The saw motor drives a toothed belt and has to move to tension it. I need the plate between the motor and the guard floor.

Datum: motor axis, with x pointing away from the sprocket along the belt. The motor has an 80 mm pilot, 6 mm long, and two M10 screws at x = ±54.5 that reach 10 mm past its flange. The floor has two M8 threads at y = ±64. An M8 × 25 tensioning screw comes along the x axis through a 10 mm lug whose face is at x = -110, and pushes towards +x. Allow at least 6 mm of adjustment each way.

Peak torque is 70 N·m on a pulley of 71 mm radius. Chain oil and sawdust get everywhere. One per head, 100 a year.

The belt pulls with 70 N·m / 0.071 m = about 990 N at peak, so the plate is sized by its threads and fit more than by strength. It is 12 mm S355: the M10 screws get their full 10 mm of thread, and the 6 mm pilot does not reach the floor.

Laser cutting gives the outline and slots. The pilot hole is then bored to 80.05 mm, because it centres the motor and sets the pulley's position; a cut edge is too rough for that.

Two slots, 23 × 11 mm, lie along the belt at y = ±64. An M8 bolt can travel 15 mm in them, or 7.5 mm each way. There is 18 mm of plate between each slot and the pilot hole.

A nose runs out to x = -102 to meet the tensioning screw. At the slack end of the travel it still clears the lug by 0.5 mm, so if the lug is welded to the floor, the weld must stay off that face. The tight end sets its length: the M8 × 25 screw's head meets the lug when 15 mm are through, at x = -95, which moves the plate 7 mm. A nose that stopped at x = -100 would be moved only 5 mm and not the 6 mm asked for. The nose ends in a flat 30 mm wide, centred on the belt's line, so the screw pushes there without twisting the plate.

CAD program (build123d, mm):

```python
"""Motor slide."""

import cmath
import math
from build123d import *

Z = (0, 0, 1)
SLIDE_T = 12
SLIDE_BOLT = 64
SLIDE_NOSE = 102  # the tensioning screw reaches x = -95
MOTOR_BOLT = 54.5
MOTOR_PILOT = 80


def polar(r, angle, about=(0, 0)):
    return about[0] + r * math.cos(math.radians(angle)), about[1] + r * math.sin(math.radians(angle))


def tangent(a, b):
    """Ends of the straight from circle a to circle b, each (x, y, r); a positive r lies on its left."""
    p, q = complex(*a[:2]), complex(*b[:2])
    out = -1j * cmath.rect(1, cmath.phase(q - p) - math.asin((b[2] - a[2]) / abs(q - p)))
    return [Vector(v.real, v.imag) for v in (p + a[2] * out, q + b[2] * out)]


def wrap(circles):
    """The face inside a string laid anticlockwise round circles: r < 0 is a hollow, no r a sharp corner."""
    circles = [(*c, 0)[:3] for c in circles]
    runs = [tangent(a, b) for a, b in zip(circles, circles[1:] + circles[:1])]
    edges = []
    for (a, b), (c, _) in zip(runs, runs[1:] + runs[:1]):
        edges.append(Edge.make_line(a, b))
        if (c - b).length > 1e-6:
            edges.append(Edge.make_tangent_arc(b, b - a, c))
    return Face(Wire(edges))


def plate(face, t, z=0):
    extrude(face.moved(Location((0, 0, z))), t, dir=Z)


def holes(d, *points):
    with Locations(*points):
        Hole(d / 2)


def slot(length, width, at, angle=0):
    """A round-ended cut through a plate."""
    ends = [(*polar(s * (length - width) / 2, angle, at), width / 2) for s in (-1, 1)]
    extrude(wrap(ends), 100, both=True, mode=Mode.SUBTRACT)


with BuildPart() as p:
    plate(wrap([(10 - SLIDE_NOSE, 15, 10), (10 - SLIDE_NOSE, -15, 10), (0, -SLIDE_BOLT, 24), (MOTOR_BOLT, 0, 18), (0, SLIDE_BOLT, 24)]), SLIDE_T)
    holes(MOTOR_PILOT + 0.05, (0, 0))
    holes(10, (-MOTOR_BOLT, 0), (MOTOR_BOLT, 0))
    for s in (-1, 1):
        slot(23, 11, (0, s * SLIDE_BOLT))

result = p.part
```
